Design the hook tip by which a small robot hangs from 2 mm mesh wire.

It stands square on the flat end of a finger, which is the datum: Z away from that face, X away from the finger's hub. The finger has a mortise 4.2 mm square and 5 deep, corners 1.3 mm in radius, centred on the origin. A 1.6 mm tapping screw comes up from its floor by 3.8 mm.

The wire rests on the face, on the hub side, its centre 2.3 mm from the origin and 1 mm up. In use it pulls the prong toward +X with up to 2.3 N; prove it at 7 N. If power fails, that pull must draw the finger closed and not let it slip off. The prong has to find its way up through a 30 mm mesh cell, and 30 mm is free above the wires. Sixteen a year.

The pull has to hold the hook on by itself, so the root has a throat for the wire on the hub side. It is 1.2 mm deep, and its flank leans 35° over the wire toward the hub, so a wire that tries to slide out pulls the finger shut. A 0.6 mm radius eases the corner.

The blade is 22 mm long, 5 wide and 3.2 thick. Its last 4.5 mm taper to a 1.2 mm tip that finds the cell. At the throat 3.8 × 3.2 mm remain, a modulus of about 7.5 mm³ with the edges chamfered. Seated, the wire hardly bends it. If it rode out to where the taper begins, 7 × 17.5 = 122 N mm would make 16 MPa.

That case decides how it is made: printed flat in resin, so that the layers run along the blade and not across it.

The tenon is 4 mm square and 5 long, with 0.1 mm all round for the bond. Its pilot is 4.5 mm deep and ends short of the blade.

CAD program (build123d, mm):

```python
"""Prong. Origin where the blade leaves the knuckle, Z toward its point, X away from the hub."""

import math
from build123d import *

MESH_WIRE = 2
M16_PILOT = 1.35
PRONG_L, PRONG_W, PRONG_T, PRONG_POINT, PRONG_TIP, PRONG_EDGE = 22, 5, 3.2, 4.5, 1.2, 0.4
THROAT_DEPTH, THROAT_LEAN, THROAT_R = 1.2, 35, 0.6
TENON_L = 5
TENON_W = 4
TENON_R = 1.2
PRONG_PILOT = 4.5
UP = (Align.CENTER, Align.CENTER, Align.MIN)

lean = math.radians(THROAT_LEAN)
floor, heel = THROAT_DEPTH - PRONG_W / 2, MESH_WIRE / 2 * (1 + math.tan(lean / 2))
with BuildPart() as prong:
    with BuildSketch(Plane.XZ):
        with BuildLine():
            Polyline((0, 0), (PRONG_W / 2, 0), (PRONG_W / 2, PRONG_L - PRONG_POINT), (PRONG_TIP / 2, PRONG_L), (0, PRONG_L))
            mirror(about=Plane.YZ)
        make_face()
    extrude(amount=PRONG_T / 2, both=True)
    chamfer([edge for face in prong.faces().filter_by(Axis.Y) for edge in face.edges() if edge.center().Z > PRONG_EDGE], PRONG_EDGE)
    # Throat for the wire
    with BuildSketch(Plane.XZ) as throat:
        Polygon((floor - PRONG_W, 0), (floor, 0), (floor, heel), (floor - PRONG_W, heel + PRONG_W / math.tan(lean)), align=None)
        fillet(throat.vertices().group_by(Axis.X)[-1], THROAT_R)
    extrude(amount=PRONG_T, both=True, mode=Mode.SUBTRACT)
    # Tenon, bonded into the knuckle; its screw ends short of the blade
    with BuildSketch():
        RectangleRounded(TENON_W, TENON_W, TENON_R)
    extrude(amount=-TENON_L)
    chamfer(prong.faces().sort_by(Axis.Z)[0].edges(), PRONG_EDGE)
    with Locations((0, 0, -TENON_L)):
        Cylinder(M16_PILOT / 2, PRONG_PILOT, align=UP, mode=Mode.SUBTRACT)

result = prong.part
```
